Toddlers steady themselves on this part while they push a ride-on with their feet. Datum: its middle, with x along it, in mm.

- Post: grips it in an 18.2 bore, about 71 long, centred at x = 0. A 4.5 x 25 wood screw enters from behind at x = 0 and must not split it.
- End balls: 45 across, centred at x = ±135.5. Each has a blind bore 16 wide, opening toward the middle at x = ±114.9 and ending at x = ±142.5. They are glued on.
- Load: 200 N forward, backward or down, at worst on one ball; 90 N pulling a ball off.
- Small hands hold it between post and ball, and it will be chewed.
- 30,000 a year.

The worst load is a hand on one ball, 100 mm outside the post: 200 x 100 = 20 Nm. An 18 mm beech dowel then sees 35 MPa and breaks near 100, so stock dowel will do, at a thickness a small hand can close on. About 79 mm stays free each side.

It is 280 mm long, which ends it 2.5 mm short of the bottom of each ball's bore and leaves room for glue. Each end is turned to a tenon 15.9 mm across and 25.1 mm long, 0.1 mm under the bore. Its shoulder meets the ball's mouth. A 1.5 mm chamfer starts the tenon, and three grooves 0.5 mm deep hold glue that the bore would otherwise wipe off.

A 3 mm hole across the middle guides the screw and keeps the dowel from splitting. Varnish covers the grips, while the three glue seats stay bare.

The model, in CadQuery:

```python
"""Handlebar."""

from math import sqrt
import cadquery as cq

BAR_D = 18
BALL_D = 45
BALL_X = 135.5
BAR_L = 280
BAR_PILOT = 3
BALL_BORE = 16
TENON_CHAMFER, GROOVE_W, GROOVE_DEPTH, GROOVE_PITCH, GROOVES = 1.5, 2, 0.5, 8, 3  # the bar's ends
GLUE_PLAY = 0.1
BALL_MOUTH = sqrt(BALL_D**2 - BAR_D**2) / 2
TENON_D, TENON_L = BALL_BORE - GLUE_PLAY, BAR_L / 2 - BALL_X + BALL_MOUTH

shoulder, end, tenon = BAR_L / 2 - TENON_L, BAR_L / 2, TENON_D / 2
bar = (
    cq.Workplane("XY")
    .polyline([
        (0, 0),
        (end, 0),
        (end, tenon - TENON_CHAMFER),
        (end - TENON_CHAMFER, tenon),
        (shoulder, tenon),
        (shoulder, BAR_D / 2),
        (0, BAR_D / 2),
    ])
    .close()
    .revolve(360, (0, 0, 0), (1, 0, 0))
)
for k in range(GROOVES):  # glue grooves
    groove = (
        cq.Workplane("YZ", origin=(shoulder + k * GROOVE_PITCH, 0, 0))
        .circle(tenon + GROOVE_DEPTH)
        .circle(tenon - GROOVE_DEPTH)
        .extrude(GROOVE_W)
    )
    bar = bar.cut(groove)
bar = bar.mirror("YZ", union=True)

pilot = cq.Workplane("XY").circle(BAR_PILOT / 2).extrude(BAR_D, both=True)
result = bar.cut(pilot)
```
